- Housing of a pneumatic swing clamp; holds the air and guides a piston that slides and turns. 2,000 a year.
- Heights in mm from the mounting face, about the bore's axis; ports face +x.
- Fixture: four M4 socket screws from above on a 30 square; patch 45 square.
- Piston: bore 25; underside lowest at 16, top stops at 53. Its free seal, 25.9 across, works above 22.8.
- Rod: 13.9 before chroming, root radius 0.5, 443 N sideways. Seals: O-ring 14 × 1.5, wiper U-cup 14 × 18 × 3.2.
- Cover, from below: flange 30 seated at 1.2, plain neck 26.6 to 6.5, M28 × 1 to 10.8, spigot 26.14 to 15. An M5 set screw at 4.5 on +x locks it.
- Two M5 fittings with O-rings 4.5 × 1; lower air enters above the spigot.
- Arm passes at 69.
- Air 1.0 MPa, proof 1.5; chips, coolant.

The screws sit 21.2 mm from the axis with 7 mm heads, so a 35 mm barrel just clears them and leaves 5 mm of wall. I saw 40 mm square 6061-T6 bar, turn it from both ends, mill it and hard anodise it. The coat is also the rod's bearing surface.

The top wall is 12 mm thick. It holds the O-ring groove, 5 mm of greased bearing and the packing groove. The bearing sees 443 / (14 × 5) = 6.3 MPa. Beyond the packing the hole opens to 14.8 mm, so the rod touches no metal outside its seals. A 0.5 mm chamfer at the roof clears the rod's root radius.

Above the cover's thread a 26.2 mm relief runs up to 17.2 mm, then a 30 degree ramp leads into the bore. The piston seal passes the lower port's 2 mm hole untouched and is squeezed only after it. The upper port breaks into the corner of the roof. Both ports are recessed 0.8 mm for the fittings' O-rings.

The model, in CadQuery:

```python
"""Body."""

import math
import cadquery as cq

BORE, ROD_D = 25, 14
EDGE, LEAD_IN = 0.5, 0.3
SEAL_RAMP = 30  # degrees, wherever a seal is pushed over an edge
PITCH = {4: 0.7, 5: 0.8, 6: 1, 18: 0.75, 28: 1}  # DIN 13; M18 and M28 are fine threads
BASE, BASE_H, BASE_CORNERS = 40, 23, 54
BARREL_D, BODY_H, BARREL_RIM_R, BARREL_ROOT_R = 35, 65, 1, 0.4  # the root clears the bearing faces of ISO 4762 M4 screws
MOUNT_PITCH, MOUNT_D, MOUNT_EDGE = 30, 4.5, 0.2  # ISO 273 clearance holes for M4
ROOF_Z, ROOF_CHAMFER = 53, 0.5  # the chamfer clears the rod's root radius, so the piston's collar lands flat on the roof
COVER_M, COVER_THREAD_TO, COVER_RUNOUT_TO = 28, 11, 11.6  # three full turns of the cover bear 6 MPa at proof pressure
COVER_SEAT_D, COVER_SEAT_Z = 30.2, 1.2
RELIEF_D, RELIEF_TO = 26.2, 17.2  # wider than the free piston seal, which passes the lower port untouched and is squeezed above it
ROD_RING_Z, ROD_RING_W, ROD_RING_ROOT = 54.2, 2, 16.4  # groove for an O-ring 14 x 1.5
BEARING_L = 5  # the rod's bearing lies in grease between the two seals, and bears 6.3 MPa with air at 1 MPa
PACKING_Z, PACKING_W, PACKING_ROOT = ROD_RING_Z + ROD_RING_W + BEARING_L, 3, 18  # groove for a U-cup 14 x 18
WIPER_D = 14.8  # room for the packing's wiper lip; the rod touches no metal outside its seals
PORT_M, PORT_SPOT_D, PORT_SPOT = 5, 6.6, 0.8
UPPER_PORT, LOWER_PORT = (BARREL_D / 2, 0, 54.5), (BASE / 2, -8, 16)
PORT_TAP, PORT_DRILL, AIRWAY_D, AIRWAY_L = 6, 7.2, 2, 11.5
LOCK_M = 5
LOCK_Z = 4.5


def tap_drill(m):
    return m - PITCH[m]


def drill_point(d):
    """Length of a 118 degree drill's point."""
    return d / 2 / math.tan(math.radians(59))


def ramp(wide_d, narrow_d):
    """Length of a seal's ramp between two diameters."""
    return (wide_d - narrow_d) / 2 / math.tan(math.radians(SEAL_RAMP))


def turned(*points):
    """A section of (radius, height) corners, revolved about Z."""
    return cq.Workplane("XZ").polyline(points).close().revolve(360, (0, 0, 0), (0, 1, 0))


def drilling(d, depth, thread=0, thread_depth=0):
    """The room of a blind hole along -Z, with its point and its thread."""
    hole = turned((0, 0), (0, -depth - drill_point(d)), (d / 2, -depth), (d / 2, 0))
    if thread:
        hole = hole.union(cq.Workplane("XY").circle(thread / 2).extrude(-thread_depth))
    return hole.val()


def on_port_side(at):
    return cq.Location(at, (0, 90, 0))


minor_r = tap_drill(COVER_M) / 2
relief_from, bore_from = COVER_RUNOUT_TO + ramp(2 * minor_r, RELIEF_D), RELIEF_TO + ramp(RELIEF_D, BORE)
port_hole, airway = drilling(tap_drill(PORT_M), PORT_DRILL, PORT_M, PORT_TAP), drilling(AIRWAY_D, AIRWAY_L)
port_spot = cq.Workplane("XY").circle(PORT_SPOT_D / 2).extrude(PORT_SPOT, both=True).val()

# Square base with turned corners
body = (
    cq.Workplane("XY")
    .rect(BASE, BASE)
    .extrude(BASE_H)
    .intersect(cq.Workplane("XY").circle(BASE_CORNERS / 2).extrude(BASE_H))
    .faces(">Z").edges().chamfer(EDGE)
    .faces("<Z").edges().chamfer(MOUNT_EDGE)
)
# Barrel
body = (
    body.faces(">Z").workplane(origin=(0, 0, 0))
    .circle(BARREL_D / 2)
    .extrude(BODY_H - BASE_H)
    .edges(cq.selectors.NearestToPointSelector((0, 0, BASE_H))).fillet(BARREL_ROOT_R)
    .faces(">Z").edges().fillet(BARREL_RIM_R)
)
# Cover seat and thread, relief with a ramp at each end, cylinder bore, rod bearing, room for the wiper
body = body.cut(turned(
    (0, 0), (COVER_SEAT_D / 2 + LEAD_IN, 0), (COVER_SEAT_D / 2, LEAD_IN), (COVER_SEAT_D / 2, COVER_SEAT_Z),
    (COVER_M / 2, COVER_SEAT_Z), (COVER_M / 2, COVER_THREAD_TO), (minor_r, COVER_THREAD_TO), (minor_r, COVER_RUNOUT_TO),
    (RELIEF_D / 2, relief_from), (RELIEF_D / 2, RELIEF_TO), (BORE / 2, bore_from), (BORE / 2, ROOF_Z),
    (ROD_D / 2 + ROOF_CHAMFER, ROOF_Z), (ROD_D / 2, ROOF_Z + ROOF_CHAMFER), (ROD_D / 2, PACKING_Z),
    (WIPER_D / 2, PACKING_Z), (WIPER_D / 2, BODY_H), (0, BODY_H)))
body = body.cut(cq.Workplane("XY", origin=(0, 0, ROD_RING_Z)).circle(ROD_RING_ROOT / 2).extrude(ROD_RING_W))
body = body.cut(cq.Workplane("XY", origin=(0, 0, PACKING_Z)).circle(PACKING_ROOT / 2).extrude(PACKING_W))
# Mounting holes
body = (
    body.copyWorkplane(cq.Workplane("XY", origin=(0, 0, BASE_H)))
    .rarray(MOUNT_PITCH, MOUNT_PITCH, 2, 2)
    .cskHole(MOUNT_D, MOUNT_D + 2 * MOUNT_EDGE, 118)
)
# Air ports, recessed for the fittings' O-rings
for port in (on_port_side(UPPER_PORT), on_port_side(LOWER_PORT)):
    body = body.cut(port_spot.moved(port)).cut(port_hole.moved(port))
body = body.cut(airway.moved(on_port_side(LOWER_PORT)))
# Thread of the set screw that locks the cover
body = (
    body.copyWorkplane(cq.Workplane("YZ", origin=(BASE / 2, 0, LOCK_Z)))
    .cskHole(LOCK_M, LOCK_M + 2 * EDGE, 90, depth=BASE / 4)
)

result = body
```
